Above the drive of an electronic pipette, this part closes the air space into which a 9 mm piston rises, and 10,000 are needed a year. Heights are from the frame's flat top, on the piston's axis: a 14.1 mm spigot stands 1.2 mm high and carries a seal with a 13 mm flange, 0.8 mm thick, and a 10 mm lip up to 4.3 mm; a 10 x 1.5 mm O-ring round the lip must be squeezed by 10 to 20%, down on the flange and in on the lip; the frame has 1.7 mm holes 12.5 mm each side; and an M3 hose fitting with a sealing ring seats at 35 mm, 1.4 mm behind the axis and leaning 30° back. The piston rises to 30.5 mm and must be stopped within 1 mm more, against 6 N, at 0.05 bar and 15 to 40 °C.

Pressure is slight, so leaks and the O-ring's squeeze decide the design. The cylinder is moulded in PPS-GF40, which is stiff, creeps little and takes up hardly any water, so the squeeze lasts.

The mouth fits the spigot with 0.1 mm of play. Above the seal's flange it closes in at 45°. This cone, the flange and the lip leave the O-ring a triangle whose inscribed circle is 1.23 mm, a squeeze of 18%, and the slope presses it both down and inward.

The seal grips the piston, so the bore need not be precise. It narrows from 9.96 to 9.4 mm, which lets the core out and still leaves 0.2 mm round the piston. The roof is at 31.5 mm, where it stops the piston.

Two ears, 1.8 mm thick, take the screws. The port stands on a boss cut square to its 30° lean, so that the sealing ring seats flat; it is drilled and tapped after moulding.

The part in FreeCAD (millimetres):

```python
"""Cylinder."""

from math import radians, tan
import FreeCAD as App
import Part
from FreeCAD import Vector

DRAFT = 0.6
CLEAR = 2.4
THREAD_D = 3
MOTOR_Z = 25
MOTOR_EARS = 12.5
PISTON_L = 37.5
STROKE, BLOW_OUT = 20, 2.5  # 63.6 microlitres a millimetre, 1.3 a step of 7.5 degrees
HOMING, HEADROOM = 1.5, 1  # spare travel: below the stroke, to take up the thread's play and to close the home switch at 0.9; above the blow-out
NUT_FLOOR = 1
NUT_Z = MOTOR_Z + 1 + HOMING + STROKE
FRAME_TOP = 58
SPIGOT = 1.2
SEAL_D = 10
SEAL_H = 3.2
SEAL_FLANGE = 0.8
GLAND = 2.1
CYLINDER_L, ROOF_T, PORT_L, PORT_LEAN = NUT_Z + NUT_FLOOR + PISTON_L + BLOW_OUT + HEADROOM - FRAME_TOP, 1.8, 4, 30  # the port leans back, which eases the hose's bend
PORT = App.Placement(Vector(-0.6, 0, CYLINDER_L), App.Rotation(Vector(0, 1, 0), PORT_LEAN)) * App.Placement(Vector(0, 0, PORT_L), App.Rotation())


def pin(at, way, d, length, draft=DRAFT):
    """A round boss or hole, d across at its start; it narrows by the draft, or widens if that is negative."""
    if draft:
        return Part.makeCone(d / 2, d / 2 - length * tan(radians(draft)), length, at, way)
    return Part.makeCylinder(d / 2, length, at, way)


def turned(*profile):
    """A round piece from its (radius, height) corners."""
    points = [Vector(r, 0, z) for r, z in profile]
    face = Part.Face(Part.makePolygon(points + points[:1]))
    return face.revolve(Vector(0, 0, 0), UP, 360)


UP = Vector(0, 0, 1)


def slot(length, width, height):
    """A plate with round ends, its length along y."""
    r, y = width / 2, (length - width) / 2
    outline = Part.Wire([
        Part.LineSegment(Vector(r, -y, 0), Vector(r, y, 0)).toShape(),
        Part.Arc(Vector(r, y, 0), Vector(0, y + r, 0), Vector(-r, y, 0)).toShape(),
        Part.LineSegment(Vector(-r, y, 0), Vector(-r, -y, 0)).toShape(),
        Part.Arc(Vector(-r, -y, 0), Vector(0, -y - r, 0), Vector(r, -y, 0)).toShape(),
    ])
    return Part.Face(outline).extrude(Vector(0, 0, height))


def cylinder_moulding():
    top, lip, seat, seal = CYLINDER_L + ROOF_T, SEAL_D / 2, SPIGOT + SEAL_FLANGE, SPIGOT + SEAL_H
    flange = slot(2 * MOTOR_EARS + 5, 6, 1.8).fuse(Part.makeCylinder(8.2, 1.8)).removeSplitter()
    body = turned((0, 0), (8.1, 0), (8, seal + 1.6), (6.7, seal + 1.6), (6.4, top), (0, top))
    above_port = Part.makeBox(20, 20, 10, Vector(-10, -10, 0)).transformed(PORT.toMatrix())
    boss = pin(Vector(PORT.Base.x - 0.8, 0, top), UP, 6.8, 5).cut(above_port)
    cylinder = flange.fuse(body).fuse(boss).removeSplitter()
    bore = turned((0, 0), (lip + GLAND, 0), (lip + GLAND, seat), (lip + 0.15, seat + GLAND - 0.15), (lip + 0.1, seal + 0.2),
                  (4.98, seal + 0.4), (4.7, CYLINDER_L), (0, CYLINDER_L))
    cylinder = cylinder.cut(bore)
    for y in (MOTOR_EARS, -MOTOR_EARS):
        cylinder = cylinder.cut(pin(Vector(0, y, 0), UP, CLEAR, 2, 0))
    return cylinder.removeSplitter()


result = cylinder_moulding().cut(pin(PORT.Base, PORT.Rotation.multVec(Vector(0, 0, -1)), THREAD_D, PORT_L + 1.5, 0))
Part.show(result)
```
